Please draw the crank that turns a gearmotor's rotation into the wave of a mannequin's arm. The motor shaft has a 16 mm seat, 11.5 mm long, that ends against a 20 mm shoulder. A 5 mm wide key stands 2 mm proud of it, and the shaft's end is tapped M6. The connecting rod turns on an M8 screw 30 mm from the shaft axis; the screw needs a firm thread in your part.

The motor gives at most 19 N m. If the arm is jammed near the end of its stroke, the rod can push or pull with 1.1 kN. It turns at up to 40 rpm for 12 hours a day, and the air is damp. We need 400 a year.

A flat plate does the job: 12 mm S355, laser-cut to two rounds and their tangents. The bore is then reamed to 16 mm, the keyway broached and the pin hole tapped.

The thickness comes from the seat. At 12 mm the plate stands 0.5 mm past the end of the 11.5 mm seat, so an M6 screw with a washer draws the crank tight against the shaft's shoulder. It also gives the M8 pin more than nine turns of thread.

At 19 N m the key pushes with 19 / 0.008 = 2.4 kN on 2 × 11.5 mm, about 100 MPa, which S355 carries.

The large end has a 16 mm radius, which leaves 8 mm round the bore and 5.7 mm behind the keyway. The keyway points away from the pin, out of the arm's loaded side. The small end's 9 mm radius leaves 5 mm round the thread. Zinc plating keeps off rust.

The part in FreeCAD (millimetres):

```python
"""Crank."""

import FreeCAD as App
import Part
from FreeCAD import Vector
import math

LEAD_IN = 0.5
CRANK_R = 30
KEY = 5
KEY_ROOM = 2.3
LINK_T = 12
LINK_EYE = 16
LINK_TIP = 9
MOTOR_SHAFT = 16


def link_outline(big, small, centres):
    """Two circles on the X axis and their tangents."""
    angle = math.acos((big - small) / centres)
    touch = Vector(math.cos(angle), math.sin(angle), 0)
    a, b = touch * big, Vector(centres, 0, 0) + touch * small
    a_low, b_low = Vector(a.x, -a.y, 0), Vector(b.x, -b.y, 0)
    wire = Part.Wire([
        Part.Arc(b_low, Vector(centres + small, 0, 0), b).toShape(),
        Part.LineSegment(b, a).toShape(),
        Part.Arc(a, Vector(-big, 0, 0), a_low).toShape(),
        Part.LineSegment(a_low, b_low).toShape(),
    ])
    return Part.Face(wire)


bore = MOTOR_SHAFT
centres = CRANK_R

outline = link_outline(LINK_EYE, LINK_TIP, centres)
part = outline.extrude(Vector(0, 0, LINK_T))

# Bore with a lead-in at both ends
part = part.cut(Part.makeCylinder(bore / 2, LINK_T))
part = part.cut(Part.makeCone(bore / 2 + LEAD_IN, bore / 2, LEAD_IN))
part = part.cut(Part.makeCone(bore / 2, bore / 2 + LEAD_IN, LEAD_IN, Vector(0, 0, LINK_T - LEAD_IN)))

# Keyway
key_depth = bore / 2 + KEY_ROOM
part = part.cut(Part.makeBox(key_depth, KEY, LINK_T, Vector(-key_depth, -KEY / 2, 0)))

# Crank pin hole
part = part.cut(Part.makeCylinder(8 / 2, LINK_T, Vector(centres, 0, 0)))

result = part.removeSplitter()
Part.show(result)
```
